A thin solar deck, a 1 mm aluminium sheet 250 mm wide, rests on two uprights of a rover. Each upright is much narrower than the deck. This part joins the two and keeps the sheet flat across its width.

Datum: the edge where the upright's face meets the plane of the deck's underside; y from the middle.

- Upright: two M4 bolts at y = ±24, 16 mm below the deck. It is 56 mm wide and its top ends 12 mm below the deck, so the bracket alone carries the sheet.
- Deck: three M3 studs pointing down, 14 mm out from the upright's face, at y = -100, 0 and 100. Nuts go on from below.
- Bolt heads on the upright's lower part begin 35 mm below the deck.
- Landing load: 50 N per bracket, shared by the studs.
- Two pieces in all, outdoors, at little cost.

Two faces at right angles, joined along the deck's full width: that is stock angle, and for two pieces sawing and drilling it costs least. I take 25 x 25 x 1.5 mm in 6063-T6, 250 mm long.

The outer studs stand 76 mm beyond the bolts. A third of 50 N there bends the angle with about 1270 N mm, which gives only 5 MPa. The studs' distance from the upright's face counts for more: 50 N at 14 mm bends the bolted leg with 700 N mm. Over the upright's 56 mm, less two bolt holes, that gives about 40 MPa, and 6063-T6 yields at about 170 MPa. A flat strip would be strong enough to hang the sheet on but would sag; the upright leg supplies the stiffness that the 1 mm deck lacks.

The leg ends 25 mm down, well above the bolt heads below. Holes are 4.5 mm for the M4 bolts and 3.6 mm for the M3 studs. That play lets three studs on each of two brackets find their places together.

The part is anodised after drilling.

The model, in OpenSCAD:

```openscad
// Deck bracket.

$fn = 96;

BEAM_T = 8;
CROSS_X = 24;
REAR_DECK_HALF = 125;
REAR_DECK_Z = 231;
BRACKET = 25;
BRACKET_T = 1.5;
RISER_Z = 215;
RISER_Y = 24;
STUD_Y = [-100, 0, 100];
RISER_X = CROSS_X + BEAM_T;
BRACKET_X = RISER_X + BEAM_T / 2;
STUD_X = BRACKET_X + 14;
eps = 0.01;

BRACKET_BOLTS = [for (y = [-RISER_Y, RISER_Y]) [y, RISER_Z - REAR_DECK_Z]];
BRACKET_STUDS = [for (y = STUD_Y) [STUD_X - BRACKET_X, y]];

// Stock angle; its heel is the y axis.
module deck_bracket() {
    difference() {
        rotate([90, 0, 0])
            linear_extrude(2 * REAR_DECK_HALF, center = true)
                polygon([
                    [0, 0], [BRACKET, 0], [BRACKET, -BRACKET_T],
                    [BRACKET_T, -BRACKET_T], [BRACKET_T, -BRACKET], [0, -BRACKET]
                ]);

        for (p = BRACKET_BOLTS)
            translate([-eps, p[0], p[1]])
                rotate([0, 90, 0])
                    cylinder(d = 4.5, h = BRACKET_T + 2 * eps);

        for (p = BRACKET_STUDS)
            translate([p[0], p[1], -BRACKET_T - eps])
                cylinder(d = 3.6, h = BRACKET_T + 2 * eps);
    }
}

deck_bracket();
```
